The top cover of a field robot's electronics box also serves as the table for its spray bottle.

- It rests on a frame 500 mm long and 320 mm wide outside, made of 30 mm rails, and must not overhang it.
- Datum: the frame's centre, x rearward, y right. M4 threads wait in the rails at x ±222, y ±145.
- A 30 x 30 mm mast rises through the front edge, centred at x −235, y 0. Its bracket, 28 mm wide, reaches on to y −43, and the bracket's plastic cover to y −45.6.
- The bottle's holder is glued on near the middle. Load there: 12 N.
- Liquid may drip on it, and the electrics are right below.
- It comes off for battery changes, by hand tool.
- Needed: one a year.

Drips must not reach the electrics, so the sheet is closed inside the frame, but for a 1 mm slit where the mast's notch ends behind the front rail. The mast stands flush with that rail's rear face, so a notch that clears it can't end over the rail. Left open, the slit is 64 mm long, and liquid that runs to the notch falls through it into the box. So the lid comes with a strip of soft closed-cell foam, 80 mm long, 10 mm high and 5 mm thick, which is glued to the front rail's rear face under the slit. It reaches 8 mm past each end of the slit and 4 mm under the lid, and stands 1 mm proud of the rail's top, so that the lid presses on it. The rail's edge is rounded by 2 mm, which alone would leave a groove that leads liquid along the strip and off its ends into the box. Silicone sealant fills it, flush with the rail's top and cured before the lid goes on. The sealant is laid along the edge just before the strip is pressed on, as the mast covers the groove afterwards. Both stay on the rail when the lid comes off. The only holes are four of 4.5 mm for M4 screws, and they lie over the side rails.

The lid is 1.5 mm 5052-H32 aluminium, cut by laser and painted. Between the rails it spans 260 x 440 mm. With 12 N at the middle a plate of that shape sags by about 0.016 × 12 × 260² / 21,600 = 0.6 mm, so it needs no folds or ribs and stays flat for gluing.

At 498 x 316 mm it stays inside the frame all round. A notch in the front edge, 30 mm deep and running from y −48 to 16, lets it lift straight off past mast and bracket. It leaves 1 mm to the mast and 2.4 mm to the end of the bracket's cover. Corners are rounded by 1.5 mm for the hands that lift it.

The model, in CadQuery:

```python
"""Lid."""

import cadquery as cq

PROFILE = 30
BOX_L = 500
BOX_W = 320
SIDE_Y = (BOX_W - PROFILE) / 2
CLEAR = {2.5: 2.9, 3: 3.4, 4: 4.5, 5: 5.5, 6: 6.6, 8: 9}
LID_T, LID_SCREW_X, LID_NOTCH = 1.5, 222, (-219, -48, 16)


def four(x, y):
    return [(i * x, j * y) for i in (-1, 1) for j in (-1, 1)]


# The notch ends 1 mm behind the front rail; a foam strip glued to the rail seals that slit from below.
x, y, (notch_x, left, right) = BOX_L / 2 - 1, BOX_W / 2 - 2, LID_NOTCH
lid = (
    cq.Workplane("XY")
    .polyline([(x, -y), (x, y), (-x, y), (-x, right), (notch_x, right), (notch_x, left), (-x, left), (-x, -y)])
    .close()
    .extrude(LID_T)
    .edges("|Z")
    .fillet(1.5)
    .faces(">Z")
    .workplane(origin=(0, 0, LID_T))
    .pushPoints(four(LID_SCREW_X, SIDE_Y))
    .hole(CLEAR[4])
)

result = lid
```
